- Holds a small servomotor in a robot's elbow, where it drives a hollow shaft by toothed belt.
- Datum: the centre of the motor's flange face, shaft forward. The housing floor lies 42 mm below and parallel to the shaft.
- Motor: 38 mm square, 92 mm long, 0.48 kg, with a 30 mm pilot and four M3 threads on a 45 mm circle.
- The pulley begins 13.5 mm ahead of the flange.
- The driven shaft is parallel, 52.5 mm to the right at the same height, seen along the shaft. The belt needs at least ±1.5 mm of adjustment.
- The floor has three M4 threads: 20 and 48 mm behind the flange at 27.5 mm right, and 48 mm behind at 27.5 mm left. They are reached from above.
- Another motor's flange, 8 mm high, stands on the floor at the left. Its edge is straight, at 20° to the shaft: 37.8 mm left at 12 mm behind the datum, farther off toward the rear, and nearer toward the front, with 32.4 mm at 3 mm ahead.
- Belt pull 100 N, 18 mm ahead of the flange.
- Enclosed and dry. 300 a year.

The motor face stands square to the floor, so an angle from one sheet is enough: 3 mm DC01, laser-cut, bent once and zinc-plated. Three millimetres fit easily between the flange and the pulley.

The foot is 72 mm wide, which brings its screws out beside the motor. Their heads clear its sides by 5 mm, and a key reaches them from above with the motor in place. The upright needs only 48 mm, so it is cut in at both sides, from 12 mm behind the motor's face. On the left this cut is needed: at full width, 36 mm from the middle, the bend would run into the other motor's flange.

The three foot holes are slots of 4.5 x 8 mm, pointing along the belt. An M4 screw can shift by 2 mm each way in them. To the left, the foot meets the other motor's flange after 1.8 mm (37.8 - 36), which still leaves the 1.5 mm that the belt needs. The motor's pilot gets a 30.4 mm hole.

The belt pulls in the plane of the upright, where it is stiff: 100 x 42 / 1,152 = 4 MPa. Because the belt runs ahead of the plate, it also twists it, with about 12 MPa.

The model, in CadQuery:

```python
"""Roll motor bracket. The centre of the motor's flange face is at (4, 0, 77.5); the shaft points along +X, up is +Y and right is +Z."""

import cadquery as cq

ELBOW_OFFSET = 130
CLEAR = {3: 3.4, 4: 4.5, 5: 5.5, 6: 6.6, 8: 9, 10: 11, 12: 13.5, 16: 18}
MOTOR_PCD, MOTOR_SCREW, MOTOR_PILOT = 45, 3, 30
ROLL_CENTRES = 52.5
MOTOR_Y = -42
ROLL_MOTOR_X = 4
ROLL_BRACKET_SCREWS = [(-16, 105), (-44, 105), (-44, 50)]
THICK = 3
BEND_RADIUS = 3  # inside the bend

z = ELBOW_OFFSET - ROLL_CENTRES
outer_x = ROLL_MOTOR_X + THICK
inner_y = MOTOR_Y + THICK
outer_radius = BEND_RADIUS + THICK

bracket = (
    cq.Workplane("XY", origin=(0, 0, z - 36))
    .moveTo(-54, MOTOR_Y)
    .lineTo(outer_x - outer_radius, MOTOR_Y)
    .tangentArcPoint((outer_x, MOTOR_Y + outer_radius), relative=False)
    .lineTo(outer_x, 24)
    .lineTo(ROLL_MOTOR_X, 24)
    .lineTo(ROLL_MOTOR_X, inner_y + BEND_RADIUS)
    .tangentArcPoint((ROLL_MOTOR_X - BEND_RADIUS, inner_y), relative=False)
    .lineTo(-54, inner_y)
    .close()
    .extrude(72)
)

# the motor's flange is narrower than the foot
notches = (
    cq.Workplane("XZ", origin=(6, 30, z))
    .pushPoints([(0, -34), (0, 34)])
    .rect(28, 20)
    .extrude(80)
    .edges("|Y")
    .fillet(2)
)

# slots to tighten the belt
slots = (
    cq.Workplane("XZ", origin=(0, -30, 0))
    .pushPoints(ROLL_BRACKET_SCREWS)
    .slot2D(8, 4.5, 90)
    .extrude(20)
)

pilot = cq.Workplane("YZ", origin=(0, 0, z)).circle((MOTOR_PILOT + 0.4) / 2).extrude(10)
motor_screws = (
    cq.Workplane("YZ", origin=(0, 0, z))
    .polarArray(MOTOR_PCD / 2, 45, 360, 4)
    .circle(CLEAR[MOTOR_SCREW] / 2)
    .extrude(10)
)

result = bracket.cut(notches).cut(slots).cut(pilot).cut(motor_screws)
```
